A cable conduit loops past the side of a robot's turret and slides through a guide there. Please design the piece that carries its guide. Datum: x forward from the turret's axis, z up from the floor, in mm.

The turret offers two flat, coplanar seats with M6 threads at (−47, 183), (52, 181) and (52, 215). The guide is centred at (4, 248). Its conduit rises forward at 35°. Its foot is 68 × 20, with the long side across the conduit, and two M5 screws 56 apart on that long axis enter from outside. Two cable ties also need anchoring, near (−13, 189) and (15, 204).

Allow for someone pulling the conduit straight outward with 200 N. Expect dust, splashes and weld spatter. 300 a year.

Seats and guide lie parallel, so a flat plate does the job and nothing needs bending. It is laser-cut from 5 mm S235, tumbled and painted. The thickness gives the guide's two M5 screws one diameter of thread, tapped straight into the sheet without nuts behind.

The guide's centre lies 46 mm from the line through the outermost turret screws. A 200 N pull gives 9.2 N m there. Over about 100 mm of 5 mm plate that is 9200 / 417 = 22 MPa, far below yield.

The plate rises to a blunt peak at z 287, so the guide's slanted foot is backed over its whole area. Three 6.6 mm holes take the turret screws. Two open 5.5 mm holes take the cable ties. Corners are rounded to 4 mm, since hands and cables pass here. The lower edge runs back to x −98.

The part in CadQuery (millimetres):

```python
"""Conduit bracket, drawn lying flat: x is the brief's x, y is the brief's z (up from the floor), and z runs outward from the turret's seats at z = 0."""

import math
import cadquery as cq

CLEAR = {3: 3.4, 4: 4.5, 5: 5.5, 6: 6.6, 8: 9, 10: 11, 12: 13.5}
BRACKET_SHEET = 5
BRACKET_SCREWS = [(-47, 183), (52, 181), (52, 215)]
BRACKET_GUIDE, BRACKET_GUIDE_ANGLE, BRACKET_HOLES = (4, 248), 35, [(-13, 189), (15, 204)]  # the two open holes take cable ties
CLAMP_PITCH = 56


def polar(r, angle, at=(0, 0)):
    return (at[0] + r * math.cos(math.radians(angle)), at[1] + r * math.sin(math.radians(angle)))


def circle_of(d, count, start=0, at=(0, 0)):
    return [polar(d / 2, start + k * 360 / count, at) for k in range(count)]


def clamp_screws(at, angle):
    """For a conduit that runs at this angle."""
    return circle_of(CLAMP_PITCH, 2, angle + 90, at)


BRACKET_TAPS = {5: clamp_screws(BRACKET_GUIDE, BRACKET_GUIDE_ANGLE)}

plate = (
    cq.Workplane("XY")
    .polyline([(-98, 167), (70, 167), (70, 228), (38, 232), (44, 246), (-8, 288), (-98, 208)])
    .close()
    .extrude(BRACKET_SHEET)
    .edges("|Z")
    .fillet(4)
)

result = (
    plate.faces(">Z")
    .workplane(origin=(0, 0, 0))
    .pushPoints(BRACKET_SCREWS)
    .hole(CLEAR[6])
    .pushPoints(BRACKET_TAPS[5])
    .hole(5)
    .pushPoints(BRACKET_HOLES)
    .hole(CLEAR[5])
)
```
